Gear case for the main brush of a robot vacuum. It bolts on the housing's right end and also carries the motor. Datum: the brush's axis at the housing's end face; positions are forward and up, heights outward.

- Housing: 15.2 mm hole on the axis; lugs bored 1.75 at (2, 24) and (27, -6.1).
- Brush gear, on the axis: 26.8 across, heights 2 to 5.6; its 11.4 mm hub passes inward.
- Idler at (15.9, 9.2), on a 3 mm pin: 30 across, heights 1.75 to 9.65.
- Motor at (34, 15.8), on the inner side: boss 10, M2.5 threads 16 apart and 3 deep, square to the line from the idler. Its pinion is 11.4 across.
- Cover at 9.9, with holes at both lugs and at (45, 24.7).

The brush takes 0.13 N m at most, at 1,400 rpm; the motor weighs 74 g. 60,000 a year.

A shallow tub in ABS, 9.9 mm deep, holds all three gears. Its walls follow them in round lobes, 1.6 mm thick, with about half a millimetre round the two larger gears.

The brush gear's hub drives the brush, so the case must sit true on the brush's axis. A 15 mm spigot, 1.5 mm long, therefore enters the housing's hole. The brush gear's hub passes through it with 0.2 mm all round.

The idler's steel pin presses into a 2.98 mm hole in the floor. The motor's boss locates in a 10.1 mm hole, and its two screws bear on 1.5 mm of plastic, so that a 4 mm screw stays within the motor's thread.

At two corners the ears are drilled through, so one long screw each holds cover, case and housing together. The third ear, beyond the motor, has no lug behind it. It gets a blind bore for a short screw that holds the cover alone.

The model, in CadQuery:

```python
"""Roller case."""

from math import cos, radians, sin, tan
import cadquery as cq

THIN = 1.6
DRAFT = 0.6
SMALL_COVE = 0.8
BIG, SMALL = 2.9, 2.2  # thread-forming screws
PILOT = {BIG: 2.3, SMALL: 1.75}
CLEAR = {BIG: 3.2, SMALL: 2.4}
MOTOR_SEAT = 1.5
SIDES = (1, -1)  # upper and lower motor screw
PINION = 12
GEAR = 36
LAST_PINION = 14
ROLLER_MODULE = 0.8
ROLLER_GEAR = 32
ROLLER_TRAIN = (30, 20)
ROLLER_EARS, ROLLER_CASE_H = [(2, 24), (27, -6.1), (45, 24.7)], 9.9


def toward(start, length, angle):
    return start[0] + length * cos(radians(angle)), start[1] + length * sin(radians(angle))


def peg(at, z0, z1, d, angle=DRAFT):
    """A round post or hole of diameter d at z0, which narrows toward z1."""
    end = d / 2 - abs(z1 - z0) * tan(radians(angle))
    cone = cq.Solid.makeCone(d / 2, end, abs(z1 - z0), cq.Vector(*at, z0), cq.Vector(0, 0, z1 - z0))
    return cq.Workplane(obj=cone)


def rod(at, z0, z1, d):
    return cq.Workplane("XY", origin=(*at, z0)).circle(d / 2).extrude(z1 - z0)


def pilot(at, mouth, end, screw):
    return peg(at, mouth, end, PILOT[screw])


def motor_holes(places, face, wall):
    """Holes for a motor's screws, spot-faced on the side away from the motor."""
    way = 1 if wall > face else -1
    return [s for at in places for s in (rod(at, face - way, wall + way, 2.8), rod(at, face + way * MOTOR_SEAT, wall + way * 0.1, 5.2))]


ROLLER_IDLER = toward((0, 0), ROLLER_MODULE * (LAST_PINION + ROLLER_GEAR) / 2, ROLLER_TRAIN[0])
ROLLER_MOTOR = toward(ROLLER_IDLER, ROLLER_MODULE * (PINION + GEAR) / 2, ROLLER_TRAIN[1])
ROLLER_MOTOR_SCREWS = [toward(ROLLER_MOTOR, side * 8, ROLLER_TRAIN[1] + 90) for side in SIDES]
ROLLER_LOBES = [((0, 0), 15.5), (ROLLER_IDLER, 17.2), (ROLLER_MOTOR, 12.6)]

case = (
    cq.Workplane("XY", origin=(0, 0, ROLLER_CASE_H))
    .polyline([(0.9, 22.6), (3.4, 19), (6.5, 21), (3.4, 24.6)])
    .close()
    .extrude(-ROLLER_CASE_H, taper=DRAFT)
)
for at, r in ROLLER_LOBES:
    case = case.union(peg(at, ROLLER_CASE_H, 0, 2 * r))
for at in ROLLER_EARS:
    case = case.union(peg(at, ROLLER_CASE_H, 0, 5.4))
case = case.union(rod((0, 0), -1.5, 0, 15))

for at, r in ROLLER_LOBES:
    room = peg(at, ROLLER_CASE_H, THIN, 2 * (r - THIN)).faces("<Z").edges().fillet(SMALL_COVE)
    case = case.cut(room)

case = case.cut(rod((0, 0), -2, 3, 11.8)).cut(rod(ROLLER_IDLER, -1, 3, 2.98)).cut(rod(ROLLER_MOTOR, -1, 3, 10.1))
for hole in motor_holes(ROLLER_MOTOR_SCREWS, 0, THIN + SMALL_COVE):
    case = case.cut(hole)

for at in ROLLER_EARS[:2]:
    case = case.cut(peg(at, 0, ROLLER_CASE_H, CLEAR[SMALL], -DRAFT))
case = case.cut(pilot(ROLLER_EARS[2], ROLLER_CASE_H, 1.5, SMALL))

result = case
```
